- Guides the lead out of a small servo's case, keeps dust out and takes tugs on the lead, so that its solder joints don't.
- Datum: the case's end face, at the middle of the opening.
- Opening: 2.8 mm wide and 4.8 mm high. From 0.75 to 2.35 mm inside the face it widens to 4.6 mm, with round ends. It is split across its height by the seam of two case parts, which close on the boot.
- Lead: three cores of 1 mm, side by side in the direction of the height. It is threaded through before the case is closed.
- Room outside: 8.5 mm from the face, 11.5 mm across the width.
- −10 to 50 °C; the lead is bent at each fitting.
- Yearly need: 2,000.

Sealing, gripping and bending together ask for rubber, moulded in one piece. The mould parts in the middle plane, and a side core forms the lead's passage.

Inside the case, a neck ends in two ears that fill the wide part of the opening. Each ear reaches 0.9 mm behind the edge, so a tug lands on the case. Neck and ears are 5.1 mm high in an opening of 4.8 mm, and the closing case squeezes them by 0.3 mm.

The passage is 2.85 x 0.85 mm for a lead of 3 x 1 mm, so it grips; the pull that it holds is still to be tested. Over the last 0.8 mm it widens by 0.4 mm, where the lead is threaded in.

Outside, a block 6 mm long tapers from 4.2 x 5.8 to 3.0 x 4.2 mm, softer toward the tip, so the lead bends gradually. Its root covers the opening by 0.7 mm at the sides and 0.5 mm above and below.

The model, in CadQuery:

```python
"""Cable boot. Origin: the middle of the face that bears on the case; the lead leaves toward -X."""

import cadquery as cq

BOOT_L = 6
BOOT_ROOT = (4.2, 5.8)
BOOT_TIP = (3, 4.2)
BOOT_R = 0.4
NECK_W, NECK_H, NECK_L = 2.8, 4.8, 0.75
EAR_T, EAR_SPAN = 1.6, 4.6
EAR_X = NECK_L + EAR_T / 2
WIRE_D = 1
NECK_SQUEEZE, WIRE_GRIP = 0.3, 0.15  # the cases squeeze the neck, and the boot grips the lead
BOOT_SLOT = (3 * WIRE_D - WIRE_GRIP, WIRE_D - WIRE_GRIP)
BOOT_MOUTH, BOOT_MOUTH_L = 0.4, 0.8  # the slot widens at the tip, where the lead is threaded in


def boot_passage():
    """The slot that grips the flat lead, with its mouth at the tip."""
    return (
        cq.Workplane("YZ", origin=(-BOOT_L, 0, 0))
        .slot2D(*[size + BOOT_MOUTH for size in BOOT_SLOT], angle=90)
        .workplane(offset=BOOT_MOUTH_L)
        .slot2D(*BOOT_SLOT, angle=90)
        .workplane(offset=BOOT_L - BOOT_MOUTH_L + NECK_L + EAR_T)
        .slot2D(*BOOT_SLOT, angle=90)
        .loft(ruled=True)
    )


root = cq.Sketch().rect(*BOOT_ROOT).vertices().fillet(BOOT_R)
tip = cq.Sketch().rect(*BOOT_TIP).vertices().fillet(BOOT_R)
boot = (
    cq.Workplane("YZ")
    .placeSketch(root, tip.moved(cq.Location(cq.Vector(0, 0, -BOOT_L))))
    .loft(ruled=True)
)

# Neck and ears
neck = (
    cq.Workplane("XY")
    .rect(EAR_X, NECK_W, centered=(False, True))
    .extrude((NECK_H + NECK_SQUEEZE) / 2, both=True)
)
ears = (
    cq.Workplane("XY", origin=(EAR_X, 0, 0))
    .slot2D(EAR_SPAN, EAR_T, angle=90)
    .extrude((NECK_H + NECK_SQUEEZE) / 2, both=True)
)

result = boot.union(neck.union(ears)).cut(boot_passage())
```
